Corner leg of the welded base under an assembly machine of up to 250 kg.

- Heights are from the leg's lower end. The machine's deck rests on the leg at 510 mm.
- Rails with 40 mm square ends are welded to two adjacent faces, at 0 to 40 mm and at 470 to 510 mm. Their sides are to lie flush with the leg's.
- A plate lies under the leg and is welded to the rails. The M12 stud of a levelling foot comes up through it on the leg's axis, 30 mm into the leg, and needs room to turn.
- Two of the legs also take the side of a sheet-metal cabinet, between the rails; one takes the leg of a stand on an outer face. Both are welded on.
- Load: 1.25 kN in compression, when an uneven floor leaves the machine on two feet.
- Dry assembly hall; the frame is coated after welding.
- 80 a year.

Rails with 40 mm ends, flush on both sides, call for a leg 40 mm square, and the stud on its axis calls for a hollow one. Square steel tube gives both and welds straight to the rails. At 80 a year it is simply sawn to 510 mm.

Strength doesn't set the wall. A wall of 1.5 mm leaves about 219 mm² of steel at the vent hole, so 1.25 kN gives 5.7 MPa, far below the 235 MPa at which S235 yields. The inside is 37 mm wide, so the 12 mm stud turns freely. The ends are cut square, since the deck rests on the upper one and the plate lies against the lower. One face has a 4 mm vent hole, 60 mm from the lower end and so above the stud.

The part in build123d (millimetres):

```python
"""Leg."""

from build123d import *

TUBE, TUBE_WALL, TUBE_R = 40, 1.5, 3
FRAME_LOW, FRAME_TOP = 85, 595
VENT_D, VENT_AT = 4, 60  # vent hole: diameter, and height above the lower end
PX = (1, 0, 0)
UP = (0, 0, 1)
HANGING = (Align.CENTER, Align.CENTER, Align.MAX)


def facing(point, z, x=None):
    """A place at point whose z axis points along z."""
    x = x or (PX if abs(Vector(z).normalized().X) < 1e-6 else Vector(UP).cross(Vector(z)))
    return Plane(origin=point, x_dir=x, z_dir=z).location


def holes(points, out, d, depth):
    """Holes into the face that looks along out."""
    with Locations(*[facing(p, out) for p in points]):
        Cylinder(d / 2, depth, align=HANGING, mode=Mode.SUBTRACT)


length = FRAME_TOP - FRAME_LOW

with BuildPart() as tube:
    with BuildSketch():
        RectangleRounded(TUBE, TUBE, TUBE_R)
        RectangleRounded(TUBE - 2 * TUBE_WALL, TUBE - 2 * TUBE_WALL, TUBE_R - TUBE_WALL, mode=Mode.SUBTRACT)
    extrude(amount=length)
    holes([(TUBE / 2, 0, VENT_AT)], PX, VENT_D, 2 * TUBE_WALL)

result = tube.part
```
